The disc joins a motor's magnet ring to its shaft gear. Datum: z = 0 at the magnets' rear ends, rearward positive.

- 28 magnets, 6 mm wide and 2 mm thick, on a steel ring of 64.8 mm bore that ends at z = 2. Space them evenly and centre the ring.
- Sun gear: 12 teeth, module 0.4, shift +0.4, tips turned to 5.4 mm, entering from z = -2 to 3.
- Seal bore of 9.3 mm round the hub, z = -2 to 1.3.
- Bearings: 15 mm bore at z = 4.5 to 8.5; 6 mm outside at z = 3.5 to 6.
- Encoder ring magnet, 13 mm bore, z = 9 to 11. Inside it, a sleeve 10.95 mm outside, from z = 8.
- Stationary parts: windings up to z = 1.2, leads from z = 5, and a 67 mm bore round the disc from z = 3.5.
- 1.6 N m peak, 4,560 rpm, low inertia. 1,500 a year.

Everything that must run true to the air gap sits on this piece, so it is turned, in 7075 for strength at low inertia. The web is 2 mm thick, from z = 2 to 4, which leaves 0.8 mm to the windings and 1 mm to the leads. Six 14 mm holes lighten it and leave 7 mm between neighbours.

A skirt of 64.75 mm diameter centres the steel ring. Its front 2 mm is milled into 28 slots, 6.05 mm wide, so the fingers between them space the magnets during bonding. Aluminium fingers do not short the magnets' field, as steel ones would.

The hub is 9 mm outside, for a 0.15 mm seal gap. Its bore is broached to the sun's own tooth form, so torque does not rest on adhesive alone. Behind the web the hub steps down for the 15 mm bearing and the ring magnet, and is bored for the small bearing and the sleeve.

The part in FreeCAD (millimetres):

```python
"""Rotor disc. Here z = 0 is the front end of the fingers, 2 mm in front of the magnets' rear ends; +Z points rearward."""

import math

import FreeCAD as App
import Part
from FreeCAD import Vector

BOND = 0.05
SEAT_GRIP = 0.01  # k5 or N6, on the one ring of each bearing that is pressed
LEAD = 0.3  # lead-in chamfer
BREAK = 0.2  # broken edge
B6702 = (15, 21, 4)
MR62 = (2, 6, 2.5)
PRESSURE_ANGLE = 20
SHIFT = 0.4  # of the sun's teeth, in modules
MODULE1 = 0.4
SUN1 = 12
BACKLASH1 = 0.04
SPLINE1_D = 5.4
SPLINE1_L = 5
SPLINE_PLAY = 0.03
STATOR_D = 60
POLES, AIR_GAP, MAGNET_T, MAGNET_L, MAGNET_W = 28, 0.4, 2, 10, 6
YOKE_L = 12
YOKE_BORE = STATOR_D + 2 * (AIR_GAP + MAGNET_T)
DISC_D, DISC_T, DISC_HOLES, DISC_HOLE_D, DISC_HOLE_PCD = 66, 2, 6, 14, 42
SKIRT_BORE, COMB_L = 61.5, 2  # the skirt centres the yoke, and its fingers space the magnets
ROTOR_HUB_D, ROTOR_STEP, ROTOR_STEP_D = 9, 0.5, 16.5
DISC_FRONT = COMB_L + YOKE_L - MAGNET_L
ROTOR_SEAT = DISC_FRONT + DISC_T + ROTOR_STEP
RING_MAGNET = (13, 18, 2)
SHIELD_BORE, SHIELD_D, SHIELD_L, SHIELD_PROUD = 8, 11, 4, 1  # the steel sleeve, which shields the ring magnet's encoder from a second magnet on the axis
ROTOR_MAGNET_AT = ROTOR_SEAT + B6702[2] + ROTOR_STEP
ROTOR_L = ROTOR_MAGNET_AT + RING_MAGNET[2]
SHIELD_AT = ROTOR_L + SHIELD_PROUD - SHIELD_L
ROD_BEARING_AT = SPLINE1_L + ROTOR_STEP


def polar(radius, angle, z=0):
    return Vector(radius * math.cos(math.radians(angle)), radius * math.sin(math.radians(angle)), z)


def bolt_circle(diameter, count, z):
    return [polar(diameter / 2, 360 * k / count, z) for k in range(count)]


def lathe_section(outside, inside):
    """Half section of a turned piece. Both lists run from front to rear, in corners (diameter, z, chamfer)."""
    corners = outside + inside[::-1]
    places = [Vector(c[0] / 2, 0, c[1]) for c in corners]
    points = []
    for k, (d, z, *edge) in enumerate(corners):
        corner = places[k]
        if edge:
            for neighbour in (places[k - 1], places[(k + 1) % len(places)]):
                points.append(corner + (neighbour - corner).normalize() * edge[0])
        else:
            points.append(corner)
    return Part.Face(Part.makePolygon(points + points[:1]))


def root_d(module, count, shift):
    return round(module * (count - 2.5 + 2 * shift), 3)


def involute_teeth(module, count, shift, thinning, diameters):
    """Teeth with one on +X. diameters: bottom of the gap, start and end of the flank, top of the tooth."""
    bottom, start, end, top = (d / 2 for d in diameters)
    alpha, pitch_r = math.radians(PRESSURE_ANGLE), module * count / 2
    base_r = pitch_r * math.cos(alpha)
    start = max(start, base_r)

    def half_angle(r):
        roll = math.acos(base_r / r)
        at_pitch = (math.pi / 2 + 2 * shift * math.tan(alpha)) / count - thinning / (2 * pitch_r)
        return math.degrees(at_pitch + math.tan(alpha) - alpha - math.tan(roll) + roll)

    def flank(points):
        curve = Part.BSplineCurve()
        curve.interpolate(points)
        return curve.toShape()

    radii = [start + (end - start) * k / 3 for k in range(4)]
    edges = []
    for k in range(count):
        at, step = 360 * k / count, 360 / count
        rising = [polar(r, at - half_angle(r)) for r in radii]
        falling = [polar(r, at + half_angle(r)) for r in radii[::-1]]
        edges += [
            flank(rising),
            Part.Arc(rising[-1], polar(top, at), falling[0]).toShape(),
            flank(falling),
            Part.Arc(falling[-1], polar(bottom, at + step / 2), polar(start, at + step - half_angle(start))).toShape(),
        ]
    return Part.Face(Part.Wire(edges))


def spline_bore(module, count):
    return math.floor(10 * (root_d(module, count, SHIFT) + 0.5 * module)) / 10


def spline_outline(module, count, backlash, major):
    """The broach for a sun's teeth, where their tips are turned down to a spline."""
    minor = spline_bore(module, count) + 0.1 * module
    return involute_teeth(module, count, SHIFT, backlash / 2 - SPLINE_PLAY, (minor, minor + 0.6 * module, major + BOND, major + BOND))


DISC_WINDOWS = bolt_circle(DISC_HOLE_PCD, DISC_HOLES, DISC_FRONT)
DISC_REAR = DISC_FRONT + DISC_T
SKIRT_D, COMB_SLOT_W = YOKE_BORE - BOND, MAGNET_W + BOND
DISC_PROFILE = (
    [(SKIRT_D, 0, LEAD), (SKIRT_D, DISC_FRONT), (DISC_D, DISC_FRONT), (DISC_D, DISC_REAR, BREAK), (ROTOR_STEP_D, DISC_REAR), (ROTOR_STEP_D, ROTOR_SEAT),
     (B6702[0] + SEAT_GRIP, ROTOR_SEAT), (B6702[0] + SEAT_GRIP, ROTOR_MAGNET_AT, LEAD), (RING_MAGNET[0] - BOND, ROTOR_MAGNET_AT), (RING_MAGNET[0] - BOND, ROTOR_L, LEAD)],
    [(spline_bore(MODULE1, SUN1), 0, LEAD), (spline_bore(MODULE1, SUN1), ROD_BEARING_AT), (MR62[1] - SEAT_GRIP, ROD_BEARING_AT),
     (MR62[1] - SEAT_GRIP, ROD_BEARING_AT + MR62[2], BREAK), (SHIELD_BORE, ROD_BEARING_AT + MR62[2]), (SHIELD_BORE, SHIELD_AT), (SHIELD_D, SHIELD_AT), (SHIELD_D, ROTOR_L, BREAK)],
)

disc = lathe_section(*DISC_PROFILE).revolve(Vector(0, 0, 0), Vector(0, 0, 1), 360)

recess = Part.makeCylinder(SKIRT_BORE / 2, DISC_FRONT).cut(Part.makeCylinder(ROTOR_HUB_D / 2, DISC_FRONT))
disc = disc.cut(recess).removeSplitter()
hub_edges = [
    e for e in disc.Edges
    if isinstance(e.Curve, Part.Circle) and abs(e.Curve.Radius - ROTOR_HUB_D / 2) < 1e-4 and abs(e.CenterOfMass.z) < 1e-4
]
disc = disc.makeChamfer(LEAD, hub_edges)

slot = Part.makeBox(3 * MAGNET_T, COMB_SLOT_W, COMB_L, Vector((SKIRT_BORE - 3 * MAGNET_T) / 2, -COMB_SLOT_W / 2, 0))
disc = disc.cut([slot.rotated(Vector(0, 0, 0), Vector(0, 0, 1), 360 * k / POLES) for k in range(POLES)])

disc = disc.cut(spline_outline(MODULE1, SUN1, BACKLASH1, SPLINE1_D).extrude(Vector(0, 0, ROD_BEARING_AT)))
disc = disc.cut([Part.makeCylinder(DISC_HOLE_D / 2, DISC_T, place) for place in DISC_WINDOWS])

result = disc.removeSplitter()
Part.show(result)
```
